We need the ribs that brace a robot's pedestal between its column and its foot. The column is a 304 stainless shell, 800 mm outside and 4 thick, standing on a flat 304 ring of 1,040 outside diameter. From the ring's top face to the underside of the top plate is 737 mm, and that plate overhangs the shell by only 3.

Eight ribs stand at equal angles. Midway between them, floor anchors pull on the ring at a radius of 470, with up to 10 kN each when the arm brakes hard. The pedestal is hosed down every day and wiped by hand, so water must not stand on a rib and no edge may cut. We build 100 pedestals a year, which makes 800 ribs.

The ribs join two 304 parts in a wet hall, so they are 304 as well and are welded to both. A flat laser-cut blank needs no tool and no bending.

The foot ring stands 120 mm out from the shell. The rib takes 95 of that, which leaves 25 for the weld's end and the ring's rim. It rises 700 of the 737 available and so stays clear of the top plate's weld. At the bottom the shell's own weld to the ring, a fillet with legs of about 4, runs past the rib's inner corner. A square corner would strike it, and a rib flat on the ring would stand 4 off the shell, so the corner is taken off by 6 x 6. That clears the weld by (6 - 4) / √2 = 1.4 mm, and the rib's own welds close the small gap that is left.

Strength does not set the thickness of 8: an anchor's 10 kN, spread along the shell, gives 10,000 / (694 x 8) = 1.8 MPa of shear.

The outer edge runs from 95 at the foot to 65 at a height of 440, and then in to 12 at the top. It is steep everywhere, so water runs off and less than 10 mm lies level. The outlines of both faces are broken by 0.3 for the hands that wipe it. That alone would leave the short edge across the thickness at the top outer corner, 12 out and 700 up, sharp at about 101 degrees, and it could cut a hand. So that corner is rounded by 3 in the laser's path.

The model, in CadQuery:

```python
"""Pedestal gusset, drawn lying flat: x runs out from the shell, y up from the ring's top face, and z through the thickness."""

import cadquery as cq

DRESSED = 0.3  # off the cut edges that a hand meets: with the flap wheel
GUSSET_THICK = 8
GUSSET_OUTLINE = [(6, 0), (95, 0), (65, 440), (12, 700), (0, 700), (0, 6)]  # cut off at the shell's weld
GUSSET_ROUND = 3  # rounded where a hand meets the top


def gusset_blank():
    return (
        cq.Workplane("XY")
        .polyline(GUSSET_OUTLINE)
        .close()
        .extrude(GUSSET_THICK)
        .edges(cq.selectors.NearestToPointSelector((12, 700, GUSSET_THICK / 2)))
        .fillet(GUSSET_ROUND)
    )


blank = gusset_blank()

result = blank.faces("|Z").edges().chamfer(DRESSED)
```
